A frameless motor needs a carrier inside the housing of a robot arm's shoulder joint. Count rearward from the housing's ledge, which has a 129 mm bore in front of it, a 109 mm bore behind it and twelve M5 threads on a 119 mm circle. The stator, 85 mm across and 26 long, ends at 26 mm, with windings 5.5 mm beyond; the rotor runs only 0.6 mm inside it. The shaft's rear bearing, 37 x 7, lies from 33 to 40 mm, must be free to slide and has a shim behind it, drawn 0.5 mm thick and picked in steps of 0.05 mm to leave the rotor 0.03 to 0.08 mm of end play. A brake of 5 N m mounts at 42 mm on three M3 posts, 38 mm from the axis, and three 3 mm motor leads pass out beside it. In front, a gear case with a 110 mm bore, in which screw heads begin 5 mm ahead of the ledge, is clamped on by the same M5 screws, and its 459 N m must pass into the housing. We build 40 a year.

An air gap of 0.6 mm means that stator and bearing must share one axis. I turn the carrier as a cup, so that the 85.05 mm stator bore and the 37.02 mm bearing seat are both bored from the open front in one clamping. The 0.05 mm round the stator is for adhesive; the 0.02 mm round the bearing lets it slide. The seat is 7.5 mm deep, for bearing and shim, and ends in a lip.

A 3 mm flange, 128 mm across, lies between ledge and gear case. The gear's 459 N m goes straight through it as friction under the twelve screws, so the thin barrel carries only the motor and the brake. Short spigots of 108.94 and 109.98 mm centre it in the housing and in the gear case.

The barrel's wall is 3 mm, in 6061, which also leads the stator's heat to the flange. The 9 mm bottom has three M3 threads and three 3.6 mm lead holes.

The model, in build123d:

```python
"""Shoulder motor sleeve. z runs forward, toward the gear case; the housing's ledge lies at z = 16.7."""

import math
from types import SimpleNamespace
from build123d import *

PITCH = {2.5: 0.45, 3: 0.5, 4: 0.7, 5: 0.8, 6: 1, 8: 1.25, 10: 1.5}
CLEAR = {2.5: 2.9, 3: 3.4, 4: 4.5, 5: 5.5, 6: 6.6, 8: 9, 10: 11}
BEARING = {"6002": (15, 32, 9), "6205": (25, 52, 15), "6801": (12, 21, 5), "6803": (17, 26, 5), "6805": (25, 37, 7), "6807": (35, 47, 7)}  # all 2RS: sealed on both sides and greased for life
JOINT_GAP = 0.5
BOARD_T = 1.6
SPIDER_POST_L = 8
SPIDER_T = 6
LEAD_ANGLE = 120
BRAKE_LEAD_D = 1.4
HUB_COLLAR = (4, 2.5)
BOSS_RECESS = 1.5
SLEEVE_FLANGE_T = 3
REAR_SLIDE, REAR_ROOM = 0.01, 0.5  # the rear rotor bearing's outer ring slides in the motor sleeve: play on the radius, and room behind the ring, which a shim fills


def joint_size(**sizes):
    """One size of joint module. z runs along its axis toward the output, from where the side stub's axis crosses it; the stub points along +x."""
    j = SimpleNamespace(**sizes)
    j.r, j.socket_d, j.mouth_d = j.d / 2, j.d - 11, j.d - 9
    j.tip = j.front + JOINT_GAP  # where the next link's socket begins
    j.face = j.front - 9  # the reducer's output face
    if j.component_set:  # from the front: crossed roller bearing, flexspline's boss, circular spline
        j.roller_z = j.face + 0.5 - j.lip - j.roller_w
        j.boss_z = j.roller_z - HUB_COLLAR[1] + BOSS_RECESS
        j.spline_z = j.boss_z - j.set_l
        j.seat = j.input_end = j.spline_z - 10
        j.head_z = j.seat - SLEEVE_FLANGE_T + j.bolts[2] - 2 * j.bolts[1] - 1
    else:
        j.seat = j.face - j.out_z
        j.input_end, j.head_z = j.seat - j.body_l - 7, j.seat + j.flange_t
    j.ledge = j.seat - SLEEVE_FLANGE_T
    j.hub_end = j.input_end - j.rotor_l - 2
    j.stack_end = j.hub_end + (j.rotor_l - j.stack) / 2
    j.wall_z = j.hub_end - (6 if j.component_set else 8)
    j.journal_d, j.bearing_d, j.bearing_w = BEARING[j.bearing]
    j.rear = j.wall_z - j.bearing_w - 2
    j.board_z, j.post_tap = j.rear - 3 - j.post_l, j.wall_z - j.rear + 1.5
    j.ring_z, j.spider_z = j.board_z - BOARD_T - 1, j.board_z - BOARD_T - SPIDER_POST_L
    j.tube_end, j.tube_journal_d = j.spider_z - SPIDER_T, BEARING[j.tube_bearing][0]
    j.screw_z = 1.25 * j.radial[1] + 0.75 - j.band  # the coupling's screws, from a socket's mouth
    j.seam_slope = (j.seam_high - j.seam_low) / j.d
    j.seam_z = -(j.seam_high + j.seam_low) / 2
    j.lug_r, j.socket_r = j.r - 8, (j.ring_d + j.board_d) / 4 + 1
    return j


BIG_REAR = dict(rear_name="Large", ring_name="Large", plug=(13, 30), plug_z=-47.5, loop_z=40, bearing="6805", shaft_bore=20, tube_d=18, tube_wall=2, tube_bearing="6803", brake_d=56, brake_l=19, post_r=35, post_l=20, board_d=80, ring_d=44, brake_nm=3, brake_grams=190, amps=30, wire_d=4.4, phase_d=3)
SHOULDER_REAR = dict(BIG_REAR, rear_name="Shoulder", brake_d=68, brake_l=23, post_r=38, post_l=25, board_d=86, brake_nm=5, brake_grams=380)
SHOULDER = joint_size(name="Shoulder", d=138, front=94, stub=94.5, band=15, cap_top=89, dome_r=620, seam_low=38, seam_high=75, cap_screws=(60, 110, 180, 250, 300), radial=(8, 5, 12), dowels=((0, 135), 6, 12),
                      frame=32, flange_d=128, flange_t=11, bolt_r=59.5, bolts=(12, 5, 70), pilot_d=109, out_d=70, out_r=28.5, out_bolts=(8, 8, 20),
                      component_set=True, set_l=37.8, gear_d=81.3, spline_d=110, spline_w=14, spline_r=50, spline_bolts=(12, 5, 30), boss=(52, 26, 7), boss_r=20, boss_bolts=(8, 8, 20),
                      roller_d=100, roller_w=13, roller_pitch=84, roller_shoulder=91, roller_kn=27.7, roller_grams=(150, 200), lip=4, cage_d=109, case_bore=88,
                      in_r=14, in_bolts=(4, 3, 20), motor_d=85, stack=26, rotor_l=28, coil_l=5.5, gap_d=63, rotor_bore=51, lead_r=37, ring_turn=65,
                      motor_nm=2.9, rated=278, peak=459, grams=(445, 178, 267, 520, 200), **SHOULDER_REAR)
UP, DOWN = (Align.CENTER, Align.CENTER, Align.MIN), (Align.CENTER, Align.CENTER, Align.MAX)
Z = Vector(0, 0, 1)


def at(point, z=Z, x=None):
    """A place at a point, with its z axis along a direction."""
    return Location(Plane(point, x_dir=x, z_dir=z))


def polar(r, angle):
    return r * math.cos(math.radians(angle)), r * math.sin(math.radians(angle))


def circle_of(r, count, z=0, way=Z, start=0):
    return [at((*polar(r, start + 360 * k / count), z), way) for k in range(count)]


def outline(points, plane=Plane.XY):
    """A polygon; a third number rounds that corner."""
    corners = []
    for before, p, after in zip(points[-1:] + points[:-1], points, points[1:] + points[:1]):
        here = Vector(p[:2])
        a, b = ((Vector(q[:2]) - here).normalized() for q in (before, after))
        half = math.radians(a.get_angle(b)) / 2
        corners.append([here + a * (p[2] / math.tan(half)), here + (a + b).normalized() * (p[2] / math.sin(half) - p[2]), here + b * (p[2] / math.tan(half))] if len(p) > 2 else [here])
    edges = []
    for corner, following in zip(corners, corners[1:] + corners[:1]):
        edges += [Edge.make_three_point_arc(*corner)] if len(corner) > 1 else []
        edges.append(Edge.make_line(corner[-1], following[0]))
    return plane * Face(Wire(edges))


def half_section(points):
    """Half the section of a round piece as (radius, z); a third number chamfers that corner."""
    corners = []
    for before, p, after in zip(points[-1:] + points[:-1], points, points[1:] + points[:1]):
        here = Vector(p[:2])
        corners += [here + (Vector(q[:2]) - here).normalized() * p[2] for q in (before, after)] if len(p) > 2 else [here]
    return outline([(c.X, c.Y) for c in corners], Plane.XZ)


def drilled(places, d, depth):
    with Locations(*places):
        Cylinder(d / 2, depth, align=DOWN, mode=Mode.SUBTRACT)


def tapped(places, m, depth):
    """Tapped holes; the core hole runs three pitches deeper. Here both run right through the 9 mm bottom."""
    drilled(places, m, depth)
    drilled(places, m - PITCH[m], depth + 3 * PITCH[m])


def level(points, z, way=Z):
    return [at((x, y, z), way) for x, y in points]


def lead_spots(j, side):
    """Where the brake's lead and then the motor's three run rearward (side = -1). Only the motor's three need holes here."""
    offsets = [3.2 * BRAKE_LEAD_D, *(3.2 * j.phase_d + k * (j.phase_d + 1.5) for k in range(3))]
    return [polar(j.lead_r, LEAD_ANGLE + side * math.degrees(math.asin(s / j.lead_r))) for s in offsets]


j = SHOULDER

pilot, outer, stator = j.pilot_d / 2 - 0.03, max(j.motor_d / 2 + 3, j.post_r + 4.5), j.motor_d / 2 + 0.025
seat, lip = j.bearing_d / 2 + REAR_SLIDE, j.rear + 2 - REAR_ROOM
if j.component_set:  # a spigot in the gear case
    step, spigot = j.ledge - 3, j.spline_d / 2 - 0.01
    mouth = [(spigot, j.seat), (spigot, j.seat + 1.5, 0.4), (stator, j.seat + 1.5, 0.5)]
else:  # a socket for the housed reducer
    step = j.seat - j.body_l - 4
    mouth = [(j.body_d / 2, j.seat, 0.5), (j.body_d / 2, step + 3), (stator, step + 3, 0.5)]
with BuildPart() as sleeve:
    revolve(half_section([(j.bearing_d / 2 - 1.5, j.rear), (outer, j.rear, 0.5), (outer, step), (pilot, step, 0.5), (pilot, j.ledge), (j.flange_d / 2, j.ledge, 0.4), (j.flange_d / 2, j.seat),
                          *mouth, (stator, j.stack_end), (stator - 1.2, j.stack_end), (stator - 1.2, j.wall_z),
                          (seat, j.wall_z, 0.4), (seat, lip), (j.bearing_d / 2 - 1.5, lip)]), Axis.Z)
    drilled(circle_of(j.bolt_r, j.bolts[0], j.seat), CLEAR[j.bolts[1]], SLEEVE_FLANGE_T)
    tapped(circle_of(j.post_r, 3, j.rear, -Z, 60), 3, j.post_tap)
    with Locations(*circle_of(j.post_r, 3, j.rear + j.post_tap + 1.5, Z, 60)):
        Cone(1.25, 0, 0.75, align=UP, mode=Mode.SUBTRACT)
    drilled(level(lead_spots(j, -1)[1:], j.rear, -Z), j.phase_d + 0.6, j.wall_z - j.rear)

result = sleeve.part
```
